The last gear of a hobby servo also forms its output, on to which users push wheels and arms. Datum: top of the gear below it, on the same axis, at its lowest.

- Fixed 1.2 mm steel pin from below, ending at 2.95 to 3.05 in a flat 0.96 mm across, inside a chamfer.
- Driver: 7 acetal teeth, module 0.4, 25°, 6.0 mm away, tips 3.72 and roots 2.20 mm across, 0.69 thick, height -0.15 to 3.95. Ratio 23 : 7.
- Housing: radius 4.94 mm, ceiling at 4.0, then a 4.88 mm bore up to 5.35.
- Outside, users' parts have a 21-tooth socket, 4.8 over the tips and 4.4 at the roots, 2.3 deep, held by a 2 mm screw that enters 3.2 mm.
- 0.157 N m at stall, 125 rpm; 40 N of push when a part is fitted, which may not reach the gear below.

We build 500,000 a year.

Tooth roots at about 54 MPa in a stall call for acetal, which yields near 65. One injection moulding holds teeth, neck and spline, all formed in the same mould half so that they run true.

The wheel has 23 teeth and a 3.7 mm face. A 4.8 mm neck runs in the housing's bore above, and a 1.23 mm blind bore on the pin below. The bore's floor is 2.95 mm above the wheel's underside, so on the shortest pin it lands just as that underside comes level with the top of the gear beneath. The 40 N is meant for the pin alone: 40 / 0.724 mm² = 55 MPa. That presses the pin about 0.01 mm into the floor, so on the shortest pins a hub flush with the wheel would pass part of the push to the gear beneath, which it may not reach. The underside of the 3 mm hub round the bore is therefore cut back by 0.1 mm, which leaves about 0.09 mm free under the push. The gear beneath is 3.15 mm across at its top, so it meets nothing else. A 6 mm shoulder stops the gear from lifting out.

The spline is 2.9 mm long with a chamfered tip. Its pilot of 1.6 mm is 3.7 mm deep, enough for the screw. Round that hole the stall torque gives only about 10 MPa of shear.

A ring 2.2 mm deep is cored out from below, to keep the thick hub from sinking.

The model, in CadQuery:

```python
"""Output gear, spline up. z = 0 is the wheel's underside, drawn 0.15 above the brief's datum.

SPLINE_TIP, OUTPUT_Z, GEAR_CEILING and PIN_Z (the pin's foot) are heights above the servo's base, which is 21.35 below that datum.
"""

import math
import cadquery as cq

SPLINE_TIP = 29.8
LEAD_IN = 0.15  # chamfer of small bores
MESH_4 = {
    "module": 0.4,
    "wheel": 23,
    "pressure_angle": 25,
    "pinion_tip": 1.15,
    "wheel_tip": 0.6,
    "thickness": 1.73,
    "backlash": 0.04,
    "root_gap": 0.06,
}
ROOT_RISE = 0.3  # height of the round roots, in modules
OUTPUT_Z = 21.5
FACE_4 = 3.7
END_PLAY = 0.05
GAP = 0.1
GATE_R, GATES, DIMPLE_D, DIMPLE_H = 3.1, 3, 1.3, 0.25  # dimples that sink the gate stubs under the wheel
GEAR_CEILING = OUTPUT_Z + FACE_4 + GAP + END_PLAY
SHAFT_L = 12.0
PIN_Z = 12.4
SLOW_BORE = 1.23
SPLINE_D, SPLINE_ROOT, SPLINE_TEETH, SPLINE_L, SPLINE_CHAMFER = 4.8, 4.4, 21, 2.9, 0.3
OUTPUT_SHOULDER_D = 6.0
HORN_PILOT_D, HORN_PILOT_DEPTH = 1.6, 3.7
OUTPUT_HUB_D, OUTPUT_RIM_D, OUTPUT_RECESS, OUTPUT_HUB_CUT = 3.0, 5.4, 2.2, 0.1


def at(r, angle):
    return r * math.cos(math.radians(angle)), r * math.sin(math.radians(angle))


def tooth_outline(mesh, teeth, addendum, mate_addendum, thickness, first):
    """Involute spur teeth, the first one centred on the angle `first`; the round root clears the mate's tips."""
    alpha, module = math.radians(mesh["pressure_angle"]), mesh["module"]
    base = module * teeth / 2 * math.cos(alpha)
    root, tip = module * (teeth / 2 - mate_addendum) - mesh["root_gap"], module * (teeth / 2 + addendum)

    def half_angle(r):
        roll = math.acos(base / r)
        return math.degrees(thickness / teeth + math.tan(alpha) - alpha - math.tan(roll) + roll)

    foot = root + ROOT_RISE * module
    radii = [foot + (tip - foot) * part for part in (0, 0.15, 0.4, 0.7, 1)]
    pitch = 360 / teeth
    outline = cq.Workplane("XY").moveTo(*at(foot, first - half_angle(foot)))
    for k in range(teeth):
        middle = first + k * pitch
        rising = [at(r, middle - half_angle(r)) for r in radii]
        falling = [at(r, middle + half_angle(r)) for r in reversed(radii)]
        outline = (
            outline.spline(rising[1:], includeCurrent=True)
            .threePointArc(at(tip, middle), falling[0])
            .spline(falling[1:], includeCurrent=True)
            .threePointArc(at(root, middle + pitch / 2), at(foot, middle + pitch - half_angle(foot)))
        )
    return outline.close()


def wheel_outline(mesh, facing):
    """The large gear of a mesh, with a gap toward its mate."""
    thickness = math.pi - mesh["thickness"] - mesh["backlash"] / mesh["module"]
    teeth = mesh["wheel"]
    return tooth_outline(mesh, teeth, mesh["wheel_tip"], mesh["pinion_tip"], thickness, facing + 180 / teeth)


def gate_dimples():
    dimple = cq.Solid.makeCone(DIMPLE_D / 2, DIMPLE_D / 2 - GAP, DIMPLE_H)
    return cq.Workplane("XY").polarArray(GATE_R, 0, 360, GATES).eachpoint(lambda loc: dimple.moved(loc))


def spline_points():
    step = 360 / SPLINE_TEETH
    tooth = [(SPLINE_ROOT, -0.42), (SPLINE_D, -0.14), (SPLINE_D, 0.14), (SPLINE_ROOT, 0.42)]
    return [at(d / 2, (k + part) * step) for k in range(SPLINE_TEETH) for d, part in tooth]


def turned(points):
    """A ring or plug about the z axis, from its (radius, z) profile."""
    return cq.Workplane("XZ").polyline(points).close().revolve(360, (0, 0), (0, 1))


height = SPLINE_TIP - OUTPUT_Z
gear = (
    wheel_outline(MESH_4, 180)
    .extrude(FACE_4)
    .union(cq.Workplane("XY").circle(OUTPUT_SHOULDER_D / 2).extrude(GEAR_CEILING - END_PLAY - OUTPUT_Z))
    .union(cq.Workplane("XY").circle(SPLINE_D / 2).extrude(height - SPLINE_L))
    .union(cq.Workplane("XY").workplane(offset=height - SPLINE_L).polyline(spline_points()).close().extrude(SPLINE_L))
)

# Lead-in of the spline
gear = gear.cut(turned([
    (SPLINE_D / 2 - SPLINE_CHAMFER, height),
    (SPLINE_D / 2 + SPLINE_CHAMFER, height - 2 * SPLINE_CHAMFER),
    (SPLINE_D / 2 + SPLINE_CHAMFER, height),
]))

# The wheel is cored out from below
gear = gear.cut(turned([
    (OUTPUT_HUB_D / 2, 0),
    (OUTPUT_RIM_D / 2, 0),
    (OUTPUT_RIM_D / 2 - 0.1, OUTPUT_RECESS),
    (OUTPUT_HUB_D / 2 + 0.1, OUTPUT_RECESS),
]))
gear = gear.cut(gate_dimples())

# The bore's floor runs on the end of the fixed pin, which is there to take a push on the spline
bore_depth = PIN_Z + SHAFT_L + END_PLAY - OUTPUT_Z
# The hub round the bore is cut back over its full, sloping width, so that the push misses the gear below
gear = gear.cut(turned([
    (0, 0),
    (OUTPUT_HUB_D / 2 + GAP, 0),
    (OUTPUT_HUB_D / 2 + GAP, OUTPUT_HUB_CUT),
    (SLOW_BORE / 2 + LEAD_IN, OUTPUT_HUB_CUT),
    (SLOW_BORE / 2, OUTPUT_HUB_CUT + LEAD_IN),
    (SLOW_BORE / 2, bore_depth),
    (0, bore_depth),
]))

# Pilot hole of the horn's screw
gear = gear.cut(turned([
    (0, height),
    (HORN_PILOT_D / 2 + LEAD_IN, height),
    (HORN_PILOT_D / 2, height - LEAD_IN),
    (HORN_PILOT_D / 2, height - HORN_PILOT_DEPTH),
    (0, height - HORN_PILOT_DEPTH),
]))

result = gear
```
